The drain of a crop-spraying drone's tank needs a threaded spout on which a cap can be screwed many times a day.

Datum: the tank's outer floor face; distances outward.
- The tank is HDPE with a 3 mm wall and a 22 mm hole.
- The cap has an M30 x 2 internal thread. It presses a flat rubber gasket, 27.5 mm outside and 16 mm inside, against the spout's end, which must lie 14 mm out.
- A strainer, 15 mm across, passes up through the spout into the tank.
- The joint to the tank must be tight for good against farm chemicals, and hold when a hand turns the cap with 5 N m.
- The last liquid must run out; nothing may stand above the tank's inner floor.
- 300 a year.

A joint that is tight for good, with no gasket to age, means welding, so the neck is HDPE like the tank. It is round, which suits spin welding, and 300 a year are easily turned and threaded from thick-walled tube.

A 21.6 mm pilot, 2 mm long, centres it in the hole, with 0.2 mm of play a side to spin in. Spinning melts away about 0.5 mm, so a pilot as long as the wall is thick would stand 0.5 mm above the inner floor and hold back a puddle, and a spout 14 mm long would end only 13.5 mm out. The spout is therefore 14.5 mm long from shoulder to end; once welded, the pilot ends 0.5 mm below the inner floor and the spout 14 mm out. The program draws the neck where it lies once welded, with its shoulder still whole, 0.5 mm deep in the tank's floor. From 22 to 30 mm across, the shoulder is the weld face, 327 mm² in area. A hand's 5 N m on a mean radius of 13 mm loads it with 5,000 / (13 x 327) = 1.2 MPa.

The bore is 16 mm, which passes the strainer with 0.5 mm to spare a side and matches the gasket's hole. That leaves nearly 6 mm of wall under the M30 x 2 thread, so the soft plastic keeps its shape and the end face is broad enough for the gasket. A 1.3 mm chamfer starts the cap.

The part in FreeCAD (millimetres):

```python
"""Outlet neck."""

import FreeCAD as App
import Part
from FreeCAD import Vector

TANK_WALL = 3
SUMP_Z = 145
OUTLET_HOLE = 22
OUTLET_D = 30
OUTLET_PITCH = 2
OUTLET_Z = 131
OUTLET_BORE = 16
WELD_MELT = 0.5  # depth that spin welding melts away
PILOT_PLAY = 0.4  # lets the pilot spin in the tank's hole
PILOT_SHORT = 0.5  # from the welded pilot's end to the tank's inner floor


def turned(profile):
    """Revolves (radius, z) corners about the z axis."""
    points = [Vector(r, 0, z) for r, z in profile]
    face = Part.Face(Part.makePolygon(points + points[:1]))
    return face.revolve(Vector(0, 0, 0), Vector(0, 0, 1), 360)


OUTLET_NECK = (OUTLET_D, OUTLET_PITCH, SUMP_Z - OUTLET_Z, OUTLET_HOLE - PILOT_PLAY, OUTLET_BORE)


def neck_profile(d, pitch, length, pilot, bore):
    """The origin is on the tank's outer floor face, into which the shoulder melts."""
    lead, tip = 0.65 * pitch, PILOT_SHORT - TANK_WALL
    return [(bore / 2, tip), (pilot / 2 - 0.5, tip), (pilot / 2, tip + 0.5), (pilot / 2, -WELD_MELT), (d / 2, -WELD_MELT),
            (d / 2, length - lead), (d / 2 - lead, length), (bore / 2, length)]


neck = turned(neck_profile(*OUTLET_NECK))

result = neck
Part.show(result)
```
